- Carries half of a standing figure, and leads its cables up inside.
- Datum: where its axis meets the foot flange's top face; x to the figure's left, y back, z up.
- The axis runs to (−193, −71, 903), where it meets the underside of a hip flange that is tilted 10° about y.
- Distances along the axis from the datum: covers are screwed front to back at 50, 357, 487, 657 and 784; a knee block from both sides at 578; a panel on the inner side at 727 and 793.
- An 8 mm and a 5 mm cable enter from behind at 312 and 272, each through a rubber sleeve made for an 18 mm hole, and rise past the screws at 357 to 784.
- Worst load, if this leg takes all of a visitor's push: 125 N m at the foot, 105 N m at the cable entries.
- Yearly need: 60.

A round tube takes bending from any side and hides the cables. It is S235, 35 mm outside with a 6 mm wall, sawn at both ends to the flanges' planes and welded to them. The length along the axis is 926 mm.

The weakest section is at the 18 mm cable ports, cut in the rear wall only. There 105 N m gives about 60 MPa, against 235.

The 23 mm bore also follows from the cables. The four cross holes between 357 and 784 are 5.05 mm, for smooth 5 mm sleeves round the screws. That leaves 9 mm on each side, enough for the 8 mm cable. The lowest hole, below the cables, is a plain 4.5 mm. The 6 mm wall takes M4 threads for the knee block and M3 for the panel directly, with no nuts inside the tube. All holes are drilled in a jig.

CAD program (CadQuery, mm):

```python
"""Leg post left. The origin is on the axis at the knee, 562 along it from the brief's datum; z runs up the axis, and x and y are square to it."""

import cadquery as cq

WAIST_X, WAIST_Y, WAIST_Z = -42, -10, 1120  # centre of the waist's universal joint
PELVIS_TILT = 10
KNEE = (107, 22, 568)
ANKLE = (196, 55, 151)
KNEE_CAP_Z = 16
CLEAR = {4: 4.5}  # ISO 273, medium
GLUE_PLAY = 0.05
BASE_T = 12
POST_D, POST_WALL, POST_PORT = 35, 6, 18  # leg posts and their cable ports
POST_PORT_Z, DATA_PORT_Z = -250, -290  # in the left calf
FLANGE_T = 8
BRIDGE_Z = -163
BRIDGE_T = 10
TIES = {"thigh": (95, 222), "shin": (-75, -205), "boot": (-512,)}  # screws through shells and post
TIE_SLEEVE = (4.4, 5)  # a smooth tube round each screw that the cables pass
PANEL_SEATS_Z = (165, 231)  # on the post


def aimed(origin, along):
    """A place whose z runs along a direction, with x kept as near to +x as it can be."""
    z = along.normalized()
    x = cq.Vector(1, 0, 0)
    return cq.Location(cq.Plane(origin, x - z * x.dot(z), z))


def post_at(place, z):
    """Where the leg post's axis crosses the level z of a place, in that place's coordinates."""
    a, b = (cq.Vector(*(place.inverse * cq.Location(p)).toTuple()[0]) for p in (ANKLE, KNEE))
    return a + (b - a) * ((z - a.z) / (b.z - a.z))


WORLD = cq.Location()
PELVIS = cq.Location((WAIST_X, WAIST_Y, WAIST_Z), (0, 1, 0), PELVIS_TILT)
LEG = aimed(KNEE, cq.Vector(*KNEE) - cq.Vector(*ANKLE))

# The planes on which the leg post is sawn, in its own coordinates
foot = cq.Plane(LEG.inverse * cq.Location(post_at(WORLD, BASE_T + FLANGE_T)))
hip = cq.Plane(LEG.inverse * PELVIS * cq.Location(post_at(PELVIS, BRIDGE_Z - BRIDGE_T - FLANGE_T)))

r, wall = POST_D / 2, POST_WALL + 1

post = (
    cq.Workplane("XY", origin=(0, 0, foot.origin.z - POST_D))
    .circle(r)
    .circle(r - POST_WALL)
    .extrude(hip.origin.z - foot.origin.z + 2 * POST_D)
    .cut(cq.Workplane(foot).rect(4 * POST_D, 4 * POST_D).extrude(-3 * POST_D))
    .cut(cq.Workplane(hip).rect(4 * POST_D, 4 * POST_D).extrude(3 * POST_D))
)

# Holes drilled from the back towards the front
back = cq.Workplane("XZ", origin=(0, r, 0))
sleeved_ties = [(0, z) for z in TIES["thigh"] + TIES["shin"]]
boot_ties = [(0, z) for z in TIES["boot"]]
ports = [(0, POST_PORT_Z), (0, DATA_PORT_Z)]
post = (
    post.cut(back.pushPoints(sleeved_ties).circle((TIE_SLEEVE[1] + GLUE_PLAY) / 2).extrude(POST_D))
    .cut(back.pushPoints(boot_ties).circle(CLEAR[4] / 2).extrude(POST_D))
    .cut(back.pushPoints(ports).circle(POST_PORT / 2).extrude(12))
)

# Tapped holes: M3 for the panel seats, M4 on both sides for the knee cap
panel_seats = (
    cq.Workplane("YZ", origin=(-r, 0, 0))
    .pushPoints([(0, z) for z in PANEL_SEATS_Z])
    .circle(3 / 2)
    .extrude(wall)
)
knee_cap = cq.Workplane("YZ", origin=(0, 0, KNEE_CAP_Z)).circle(4 / 2).extrude(r, both=True)
post = post.cut(panel_seats).cut(knee_cap)

result = post
```
